On top of a serving robot's head a camera reads infrared markers on the ceiling. Its lens is 22 mm across and ends 4 mm below the crown, under a 25 mm hole that has to be closed against dust and splashes and hidden from view. The crown is nearly flat and falls away by about 2.5 mm toward the front over 56 mm. Measured from the lens axis, the dish of a stop button begins 62 mm behind. Staff wipe the head daily and may put things down on it. 8,000 a year are required.

A small plug in the 25 mm hole would look like a lens. A disc of 112 mm reads as a deliberate glossy panel, hides the hole, and still ends 6 mm short of the stop button's dish.

It is moulded in black PC that passes infrared, so the camera sees out and nobody sees in. PC also survives knocks. It is soft, though, and daily wiping would dull its gloss, so the top gets a clear hard coat. The underside follows the crown's curve, so the disc lies close all round and is glued on, with no screw near the lens.

Over the lens the top is flat out to 11 mm radius, the lens's own radius, and about 2.3 mm thick, so the view straight up is not bent. This window lies 0.5 mm below the shoulder outside the ring. At 3 mm thick it would stand 0.2 mm above the shoulder, and whatever is put down on the disc would stand on the window and scratch it. A thing less than 62 mm across fits inside the shoulder and can still touch the window; there only the hard coat protects it. A shallow ring runs round this window between 13 and 29 mm radius. Toward the rim the top slopes down and ends in an edge that should be low, so that a cloth does not catch. A level edge 1 mm high at the sides would be 1.9 mm high at the back and 3.5 mm at the front, where the crown falls away, and there a cloth would catch. So the edge is 0.6 mm high at the sides, which makes it 1.5 mm at the back, and at the front the slope begins about 12 mm inside the rim and follows the crown down, to end 1.5 mm above it. The gate is on the rim, at the back, for the sides are too thin for it.

The part in build123d (millimetres):

```python
"""Top cover. The glossy disc over the ceiling camera; it passes infrared.

It is drawn in its place on the robot: z = 0 is the floor and -y the front; the lens axis stands at x = 0, y = -40, and the crown there at z = 1264.
"""

import functools
import math
from bisect import bisect
from itertools import accumulate
from build123d import *

X = Vector(1, 0, 0)
Z = Vector(0, 0, 1)
BODY_R = 267
NECK_Z = 1000
FACE_Y, FACE_Z, FACE_TILT = -218, 1155, 40
SIN, COS = math.sin(math.radians(FACE_TILT)), math.cos(math.radians(FACE_TILT))
HEAD = Plane((0, FACE_Y, FACE_Z), X, (0, -COS, SIN)).location
LEVEL = HEAD.inverse()
CHIN_Y, CHIN_R, CROWN_Z, TAIL_Y, CANOPY_Z = -277, 460, 1264, 178, 1236
EAR_X, EAR_Y, EAR_Z = 137, -97, 1302  # where the ear's three slopes would meet
BAND_FOOT = [(-225, 985), (-223, NECK_Z), (-216, 1040), (-202, 1086), (-181, 1130), (-159, 1165), (-132, 1194), (-102, 1216), (-64, 1231), (-20, 1236), (40, 1236), (120, CANOPY_Z), (220, CANOPY_Z)]  # y, z
FAN_Y, FAN_Z, FAN_STEP = -20, 990, 4.3  # the head's sections fan out from here
TOP_CAMERA_Y = -40
TOP_COVER_D = 112
RIM_SLOPE, RIM_LEAN, RIM_TIP = 14, 3, 16  # a flat cone brings the rim's front down: its slope and its lean forward in degrees, and its tip's height over the crown


def outline(points, radii=0):
    """A polygon with rounded corners: one radius, or one for each corner."""
    face = Face(Wire.make_polygon(points))
    for point, r in zip(points, radii if isinstance(radii, (list, tuple)) else [radii] * len(points)):
        if r:
            face = face.fillet_2d(r, [face.vertices().sort_by_distance(point)[0]])
    return face


def mirrored(rows):
    """Points (x, z) of the right half, up to the middle, and on down the left."""
    return [*rows, *((-x, z) for x, z in rows[::-1] if x)]


def blend(a, b, k):
    """The edge between two faces, rounded over about k."""
    return max(a, b) + max(1 - abs(a - b) / k, 0) ** 3 * k / 6


def ease(v, a, b):
    t = min(max((v - a) / (b - a), 0), 1)
    return t * t * (3 - 2 * t)


def head_form(x, y, z):
    """How far a point lies outside the head: chin, face, crown, ears, tail and flanks, blended."""
    x, u, w = abs(x), (y - FACE_Y) * SIN + (z - FACE_Z) * COS, (z - FACE_Z) * SIN - (y - FACE_Y) * COS
    jowl = ease(z, NECK_Z, 1095)
    r = 1 / ((1 - jowl) / BODY_R + jowl / CHIN_R)
    chin = math.hypot(x, y + BODY_R - jowl * (CHIN_Y + BODY_R) - r) - r
    face = w + 1 + max(u - 110, 0) ** 2 / 1100
    crown = z - CROWN_Z + (y + 30) ** 2 / 2400 + x * x / 6600
    ear = blend((z - EAR_Z + 0.58 * (EAR_X - x)) * 0.87, (z - EAR_Z + 0.62 * (y - EAR_Y)) * 0.85, 24)
    top = blend(face, -blend(-crown, -ear, 18), 40 - 20 * ease(x, 70, 130))
    tail = (z - CANOPY_Z) * 0.81 + (y - TAIL_Y + x * x / 440 + (x / 52) ** 4) * 0.58
    cheek = blend(x - 160 + 0.12 * (w + 45) - 0.09 * (u + 30), (x - 149 + 0.26 * (w + 8)) * 0.97, 12)
    cheek = blend(cheek, x - 154 + 0.03 * (w + 60) - 0.095 * (u + 50), 10)
    flank = blend(cheek, (x - 157 + max(y + 110, 0) ** 2 / 2300 + 0.3 * (z - CANOPY_Z)) * 0.96, 12)
    return blend(blend(blend(top, chin, 10), tail, 12), flank, 14 + 22 * ease(z, NECK_Z, 1050) * ease(w, -8, -35) * ease(y, -150, -200))


def station(y, z):
    """Where a point lies along the head (degrees round the fan, then on along the canopy), and how far out."""
    if y > FAN_Y:
        return 90 + (y - FAN_Y) / FAN_STEP, z - FAN_Z
    return math.degrees(math.atan2(z - FAN_Z, FAN_Y - y)), math.hypot(y - FAN_Y, z - FAN_Z)


def spot(s, out):
    a = math.radians(min(s, 90))
    return FAN_Y - out * math.cos(a) + max(s - 90, 0) * FAN_STEP, FAN_Z + out * math.sin(a)


def side_line(points):
    """How far out a line of the side view lies at each station."""
    curve = Edge.make_spline([Vector(p) for p in points])
    ss, outs = zip(*(station(p.X, p.Y) for p in curve.positions([k / 500 for k in range(501)])))

    def out(s):
        k = min(max(bisect(ss, s), 1), len(ss) - 1)
        return outs[k - 1] + (outs[k] - outs[k - 1]) * (s - ss[k - 1]) / (ss[k] - ss[k - 1])
    return out


band_foot = side_line(BAND_FOOT)


def section(form, inset, s, base, way, count):
    """Points on the form's outline at station s, from one side of the base line to the other, closer where it turns."""
    def gap(x, h):
        p = (x, *spot(s, base + way * h))
        f = form(*p)
        return f + inset * math.hypot(*(form(*(v + 0.1 * (i == k) for i, v in enumerate(p))) - f for k in range(3))) / 0.1 if inset else f

    def reach(a, b):
        lo, hi = 0, 1.4
        for _ in range(15):
            lo, hi = ((lo + hi) / 2, hi) if gap(a * (lo + hi) / 2, b * (lo + hi) / 2) < 0 else (lo, (lo + hi) / 2)
        return a * lo, b * lo

    wide, high = reach(150, 0)[0], reach(0, 100)[1]
    fine = [reach(wide * math.cos(a), high * 1.5 * math.sin(a)) for a in (k * math.pi / 120 for k in range(61))]
    run = [0, *accumulate(math.dist(p, q) * (1 + 3 * ease(p[0] / wide, 0.6, 0.85)) for p, q in zip(fine, fine[1:]))]
    half = []
    for k in range(count):
        i = bisect(run, goal := run[-1] * k / count) - 1
        t = (goal - run[i]) / (run[i + 1] - run[i])
        half.append(reach(*(p + (q - p) * t for p, q in zip(fine[i], fine[i + 1]))))
    return [Vector(x, *spot(s, base + way * h)) for x, h in mirrored([*half, (0, high)])]


def lofted(sections):
    wires = [Wire([Edge.make_spline(p, parameters=list(range(len(p)))), Edge.make_line(p[-1], p[0])]) for p in sections]
    return Solid.make_loft(wires).moved(LEVEL)


@functools.cache
def head_body(inset=0):
    stations = [-1 - inset / 3 + (139 + inset / 3) * k / 90 for k in range(91)]
    base = lambda s: band_foot(s) - 8 - 2 * inset - 12 * ease(s, 120, 140)
    return lofted([section(head_form, inset, s, base(s), 1, 26) for s in stations])


r = TOP_COVER_D / 2
with BuildPart() as cover:
    with BuildSketch(Plane.XZ.offset(-TOP_CAMERA_Y)):
        with Locations((0, CROWN_Z)):
            add(outline([(0, -9), (r, -9), (r - 0.3, 0.6), (r - 4, 2.4), (31, 2.8), (29, 1.6), (13, 1.6), (11, 2.3), (0, 2.3)]))  # the window lies below the shoulder
    revolve(axis=Axis((0, TOP_CAMERA_Y, 0), Z))
    slope, lean = (math.tan(math.radians(a)) for a in (RIM_SLOPE, RIM_LEAN))
    add(Solid.make_cone(0, 120, 120 * slope, Plane((0, TOP_CAMERA_Y, CROWN_Z + RIM_TIP), z_dir=(0, lean, -1))), mode=Mode.INTERSECT)
    add(head_body().moved(Location((0, 0, 0.05)) * HEAD), mode=Mode.SUBTRACT)

result = cover.part
```
